Our boat comes alongside without a crew, so it will rub. Design the fender for each side of the bow: two per boat, 24 a year.

It lies against an upright aluminium gunwale tube with a 3 mm wall, from z 880 to 960. Seen from above, the tube's outer face follows these corners (x aft, y outboard, radius): 70, 188; 70, 310, R180; 330, 600, R1100; 850, 910, R2500; 1750, 1135, R5000; 2900, 1200, R20000; 4150, 1245, R8000; 4400, 1245. Another fender continues from there.

The tube can take M8 threaded inserts. Their heads are 15 across and stand 1.5 proud. An insert holds about 10 kN.

A rub along a quay drags with 4 kN. The fender must not stand out more than 50 mm, must cover the tube's full height, and must be replaceable on the quay. Sun, salt and frost.

The fender has to give way, follow a curve and come off again. I use a hollow EPDM profile, 45 deep and 88 high with an 8 wall. The hollow lets it flatten under a blow, and EPDM stands sun and salt. With its top level with the tube, it covers the full 80 and 8 below.

The profile is drawn round a former to the gunwale's line. The tightest turn is 180 on the inside, at the prong.

Screws stand 285 apart, 17 in all, the end ones 60 from the ends. A 4 kN rub pulls two of them with an estimated 3.2 kN each, a third of what an insert holds.

At each screw a 17 hole goes through both walls. In front it lets the driver in; behind it clears the insert's 15 head. A flat bar in the hollow can then clamp the back wall, so the screws don't tear through the rubber.

CAD program (CadQuery, mm):

```python
"""Bow fender. X and Y are the boat's; Z = 0 is the fender's mid-height and its line of screws, at z 916 on the boat."""

import math
import cadquery as cq

HALF_BEAM = 1245
NOTCH_Y = 188
SHEER = [(70, NOTCH_Y), (70, 310, 180), (330, 600, 1100), (850, 910, 2500), (1750, 1135, 5000), (2900, 1200, 20000), (4150, HALF_BEAM, 8000), (4400, HALF_BEAM)]
FENDER_W, FENDER_H, FENDER_WALL, FENDER_R = 45, 88, 8, 16
FENDER_PITCH = 300
FENDER_END = 60
FENDER_HOLE = 17
UP = cq.Vector(0, 0, 1)


def legs(corners):
    """Each inner corner (x, y, radius) of a line, with its two unit legs and the length that its rounding takes from them."""
    points = [cq.Vector(*c[:2]) for c in corners]
    for before, at, after, corner in zip(points, points[1:], points[2:], corners[1:]):
        a, b = (at - before).normalized(), (after - at).normalized()
        yield at, a, b, corner[2] * math.tan(a.getAngle(b) / 2)


def rounded_line(corners):
    """Straights and tangent arcs through corners."""
    line = cq.Workplane("XY").moveTo(*corners[0][:2])
    for at, a, b, reach in legs(corners):
        start, end = at - a * reach, at + b * reach
        line = line.lineTo(start.x, start.y).tangentArcPoint((end.x, end.y), relative=False)
    return line.lineTo(*corners[-1][:2]).wire()


def beside(corners, gap):
    """The parallel line, gap to the left."""
    turns = list(legs(corners))
    first = cq.Vector(*corners[0][:2]) + UP.cross(turns[0][1]) * gap
    last = cq.Vector(*corners[-1][:2]) + UP.cross(turns[-1][2]) * gap
    line = [(first.x, first.y)]
    for (at, a, b, reach), corner in zip(turns, corners[1:]):
        p = at + (UP.cross(a) + UP.cross(b)) * (gap / (1 + a.dot(b)))
        line.append((p.x, p.y, corner[2] - math.copysign(1, a.cross(b).z) * gap))
    return [*line, (last.x, last.y)]


def round_the_bow(width, depth, radius, offset):
    line = beside(SHEER, offset)
    profile = cq.Sketch().rect(width, depth).vertices().fillet(radius)
    return cq.Workplane("XZ", origin=(*line[0], 0)).placeSketch(profile).sweep(rounded_line(line))


def screw_pitches(length):
    """Even stations for the screws of a length of fender."""
    count = math.ceil((length - 2 * FENDER_END) / FENDER_PITCH)
    return [FENDER_END + (length - 2 * FENDER_END) * k / count for k in range(count + 1)]


def bow_screw_holes():
    sheer = rounded_line(SHEER).val()
    length = sheer.Length()
    holes = []
    for run in screw_pitches(length):
        at = sheer.positionAt(run / length)
        outward = UP.cross(sheer.tangentAt(run / length))
        holes.append(cq.Solid.makeCylinder(FENDER_HOLE / 2, FENDER_W + 2, at - outward, outward))
    return cq.Compound.makeCompound(holes)


blank = round_the_bow(FENDER_W, FENDER_H, FENDER_R, FENDER_W / 2)
hollow = round_the_bow(FENDER_W - 2 * FENDER_WALL, FENDER_H - 2 * FENDER_WALL, FENDER_R - FENDER_WALL, FENDER_W / 2)

result = blank.cut(hollow).cut(bow_screw_holes())
```
